The nose of a flooded survey vehicle needs a horizontal frame member that carries its fairings and fittings. Ten a year.

Datum is the last hull joint on the hull axis; x runs forward. The joint ring offers two seats at x = 22, 238 mm to each side, 20.2 mm high, with M8 screws from behind. Upper and lower fairings bear on faces 10 mm above and below the axis, and are held by M6 screws at x = 110, y = ±236 and x = 310, y = ±200. The skin's inner radius is 257 and 217 mm there, and it closes at x = 525.

At x = 160 it holds a hanging weight release of 70 mm diameter, on two M6 screws at y = ±24 with a 14 mm stem between them, a probe with an M16 neck at y = 110 and a zinc anode at y = -110. At x = 280 a knee from the top beam stands on the centreline, held by one M8 screw.

Release and weight come to 8.3 kg, hoisted at 2 g. Water must pass freely.

All the interfaces lie in one plane, so one flat plate can carry them: 6061-T6, 20 mm thick, laser-cut, with its holes drilled and tapped in a jig. The thickness follows from the fairings' faces. Rolled plate can be half a millimetre over, which the ring's 20.2 mm seats don't admit, so the hoop's two ends are milled to 20 mm, equally from both faces, over their first 5 mm.

The shape is a hoop 40 mm wide that follows the skin with a 3 mm gap. Two cross bars join its sides, and the rest is open to the water. The aft bar is 64 mm wide and holds release, probe and anode; the forward one is 40 mm wide and carries the knee. Their inner corners are rounded to 10 mm.

At 2 g the release pulls with 163 N. On a clear span of 416 mm that is 17 N m, or 5.4 MPa beside the stem's hole. Strength is no concern.

M6 threads go right through, so upper and lower fairings share them. The hoop's two ends have M8 threads, 20 mm deep.

The part in FreeCAD (millimetres):

```python
"""Nose deck. A hoop under the seam, with one cross bar for the release and one for the knee.

x is counted from the vehicle's stern: the last hull joint, the brief's datum, lies at x = 5570.
"""

import math
import FreeCAD as App
import Part
from FreeCAD import Vector

HULL_R = 266.5
SKIN = 5
JOINTS = (1530, 2480, 3430, 4730, 5570)  # stations of the five bands
BAND_GAP = 19  # from a joint to the fairing's end
NOSE_ARCS = ((1000, 15), (430, 50), (145, 90))  # the blunt tip: radius of each arc of the outline, and the slope at its end
NOSE_SCREWS = (5680, 5880)
SCREW_LINE = 0.9  # the cover screws stand at this share of the skin's radius
RING_T = 25
RING_SLOT = 3
RAIL_W, RAIL_T, RAIL_Y = 40, 20, 238
RAIL_END = RING_T - RING_SLOT  # from a joint to the end of a rail
RAIL_TOP = RAIL_T / 2
RAIL_GAP = 3  # between a curved rail and the skin
DECK_BAR_W = 64
POST_X = 5850
POST_W = 40
DROP_X = 5730
RELEASE_SCREW = 24
PROBE_AT, DECK_ANODE = (5730, 110), (5730, -110)
PITCH = {3: 0.5, 4: 0.7, 5: 0.8, 6: 1, 8: 1.25, 10: 1.5}
CLEAR = {3: 3.4, 4: 4.5, 5: 5.5, 6: 6.6, 8: 9, 10: 11}
SOCKET_M = 16
SIDES = (1, -1)


def sin(angle):
    return math.sin(math.radians(angle))


def cos(angle):
    return math.cos(math.radians(angle))


def drilled(shape, point, way, diameter, depth):
    """The shape with a hole from the point, that way."""
    return shape.cut(Part.makeCylinder(diameter / 2, depth, point, way))


def tapped(shape, point, way, size, depth):
    """The shape with a blind thread from the point, with the tap drill's run-on."""
    pitch = PITCH[size]
    shape = drilled(shape, point, way, size, depth)
    return drilled(shape, point, way, round(size - pitch, 1), depth + 2.5 * pitch)


def skin_arcs():
    """Centre, radius and the two slopes of each arc of the nose outline, from its joint outward."""
    x, r, start = JOINTS[-1] + BAND_GAP, HULL_R, 0
    for radius, slope in NOSE_ARCS:
        if slope == 90:  # the last arc closes on the axis
            radius = r / cos(start)
        centre = (x - radius * sin(start), r - radius * cos(start))
        yield centre, radius, start, slope
        x, r, start = centre[0] + radius * sin(slope), centre[1] + radius * cos(slope), slope


def skin_r(x):
    """Radius of the skin at a station of the nose."""
    for (cx, cr), radius, _, last in skin_arcs():
        if x - cx <= radius * sin(last):
            break
    return cr + math.sqrt(radius ** 2 - (x - cx) ** 2)


def skin_plate(inset):
    """A plate as thick as the rails, with the whole outline of the nose that far inside the skin."""
    root = JOINTS[-1] + BAND_GAP
    edges = [Part.makeLine(Vector(root, HULL_R - inset, -RAIL_TOP), Vector(root, inset - HULL_R, -RAIL_TOP))]
    for (cx, cr), radius, first, last in skin_arcs():
        def at(angle, side):
            return Vector(cx + (radius - inset) * sin(angle), side * (cr + (radius - inset) * cos(angle)), -RAIL_TOP)

        if last == 90:  # one arc across the axis
            edges = edges + [Part.Arc(at(first, -1), at(last, 1), at(first, 1)).toShape()]
        else:
            middle = (first + last) / 2
            upper = Part.Arc(at(last, 1), at(middle, 1), at(first, 1)).toShape()
            lower = Part.Arc(at(first, -1), at(middle, -1), at(last, -1)).toShape()
            edges = [upper] + edges + [lower]
    return Part.Face(Part.Wire(edges)).extrude(Vector(0, 0, RAIL_T))


def screw_y(x):
    return round(SCREW_LINE * skin_r(x))


first = JOINTS[-1] + RAIL_END
windows = skin_plate(SKIN + RAIL_GAP + RAIL_W)
for x, width in ((DROP_X, DECK_BAR_W), (POST_X, POST_W)):
    windows = windows.cut(Part.makeBox(width, 2 * HULL_R, 2 * RAIL_T, Vector(x - width / 2, -HULL_R, -RAIL_T)))

deck = skin_plate(SKIN + RAIL_GAP)
deck = deck.cut(Part.makeBox(100, 2 * HULL_R, 2 * RAIL_T, Vector(first - 100, -HULL_R, -RAIL_T)))
deck = deck.cut(windows)

# upright edges where the cross bars meet the hoop
corners = [e for e in deck.Edges if abs(e.CenterOfMass.z) < 0.01
           and min(abs(abs(e.CenterOfMass.x - DROP_X) - DECK_BAR_W / 2), abs(abs(e.CenterOfMass.x - POST_X) - POST_W / 2)) < 0.01]
deck = deck.makeFillet(10, corners)

for s in SIDES:
    deck = tapped(deck, Vector(first, s * RAIL_Y, 0), Vector(1, 0, 0), 8, 20)

holes = {6: [(x, s * screw_y(x)) for x in NOSE_SCREWS for s in SIDES] + [DECK_ANODE], CLEAR[6]: [(DROP_X, s * RELEASE_SCREW) for s in SIDES],
         CLEAR[8]: [(POST_X, 0)], SOCKET_M + 0.5: [PROBE_AT, (DROP_X, 0)]}
for d, points in holes.items():
    for x, y in points:
        deck = drilled(deck, Vector(x, y, RAIL_TOP), Vector(0, 0, -1), d, RAIL_T + 5)

result = deck
Part.show(result)
```
